A conveyor drum turns on ball bearings round a fixed 20 mm axle and is driven by a toothed pulley at one end. This part closes that end of the drum, holds the bearing and carries the pulley.

- Drum: steel tube, 80 mm outside, 3 mm wall.
- Bearing: 6204, 47 mm outside, 14 mm wide. Its outer ring turns with the drum. Its outer side must lie flush with the pulley's seat.
- Inside the drum, a 25 mm spacer tube round the axle comes up to the bearing's inner ring and must not be touched.
- Pulley: 28 mm wide, bored 41 mm, with three M5 x 40 screws on a 60 mm circle.

Torque is 14 N m, 25 at the peak. The drum runs in a damp hall and is never opened in normal service. Sixty a year.

Turned from S235 hollow bar, the hub is welded to the drum tube. A 73.8 mm spigot centres it in the 74 mm bore, and a 6 mm rim of the tube's own 80 mm stops on its end.

The bearing seat is left 1 mm small until the hub is welded in and the drum is zinc-plated against the damp. It is then bored to size with the drum set true on its outside: the spigot's 0.2 mm of play and the pull of the weld would otherwise leave it off centre and out of round. The model shows the seat finished, as the bearing needs it; the hub is first turned with it at 46 mm. The outer ring turns relative to the belt's pull and would creep in a loose seat; the seat is therefore 47 N7. It is 14 mm deep, against a shoulder bored 41 mm that clears the spacer by 8 mm all round. The pulley's 41 mm bore covers the ring from outside.

Three M5 threads, 14 mm deep, take the 12 mm of screw beyond the pulley. They leave about 4 mm of steel toward both seat and spigot. At 25 N m each screw sees 25 / 0.03 / 3 = 280 N.

The bearing fills the hub's face out to 47 mm, which leaves no room for a spigot in the pulley's 41 mm bore, and the pulley's 5.5 mm screw holes alone would let it sit 0.25 mm off the drum's axis. It is therefore set true to the drum with a dial gauge before the screws are tightened, and again whenever it has been off. Friction then has to hold it there against the torque and the toothed belt's sideways pull. At a radius of 38 mm the belt drives with up to 25 / 0.038 = 660 N, and its two tensioned runs together may pull with twice that, or 440 N a screw. At a friction of 0.15 each screw so has to clamp with (280 + 440) / 0.15 = 4800 N; tightened to 5.5 N m, an M5 gives about 5.5 / (0.2 x 0.005) = 5500 N.

The part in CadQuery (millimetres):

```python
"""Pulley hub."""

import math
import cadquery as cq

PITCH = {3: 0.5, 4: 0.7, 5: 0.8, 6: 1, 8: 1.25, 10: 1.5, 12: 1.75, 16: 2}
DRUM_D = 80
DRUM_WALL = 3
HUB_L = 20
HUB_RIM = 6
BEARING_W = 14
PULLEY_BOLT_R = 30


def polar(radius, angle):
    return radius * math.cos(math.radians(angle)), radius * math.sin(math.radians(angle))


def tap(body, centres, d, depth):
    """Blind tapped holes from the top face, z = 0; the core hole goes three pitches deeper."""
    return (
        body.copyWorkplane(cq.Workplane("XY"))
        .pushPoints(centres)
        .hole(d, depth)
        .pushPoints(centres)
        .hole(round(d - PITCH[d] + 0.01, 1), depth + 3 * PITCH[d])
    )


IN_TUBE = DRUM_D / 2 - DRUM_WALL - 0.1


def make_drum_hub():
    """Its rim stops on the tube's end. It holds a 6204 bearing against a shoulder, in a 47 N7 seat; the inner ring floats on the axle."""
    r, seat, lip = DRUM_D / 2, (47 - 0.02) / 2, 20.5  # the seat is turned to 46, and bored to this after welding and plating
    profile = [
        (seat + 0.5, 0), (r - 0.5, 0), (r, -0.5), (r, -HUB_RIM), (IN_TUBE, -HUB_RIM), (IN_TUBE, 1 - HUB_L), (IN_TUBE - 1, -HUB_L),
        (lip, -HUB_L), (lip, -BEARING_W), (seat, -BEARING_W), (seat, -0.5),
    ]
    return cq.Workplane("XZ").polyline(profile).close().revolve(360, (0, 0, 0), (0, 1, 0))


PULLEY_BOLTS = [polar(PULLEY_BOLT_R, 120 * k) for k in range(3)]  # they don't centre the pulley, which is set true with a dial gauge

result = tap(make_drum_hub(), PULLEY_BOLTS, 5, 14)
```
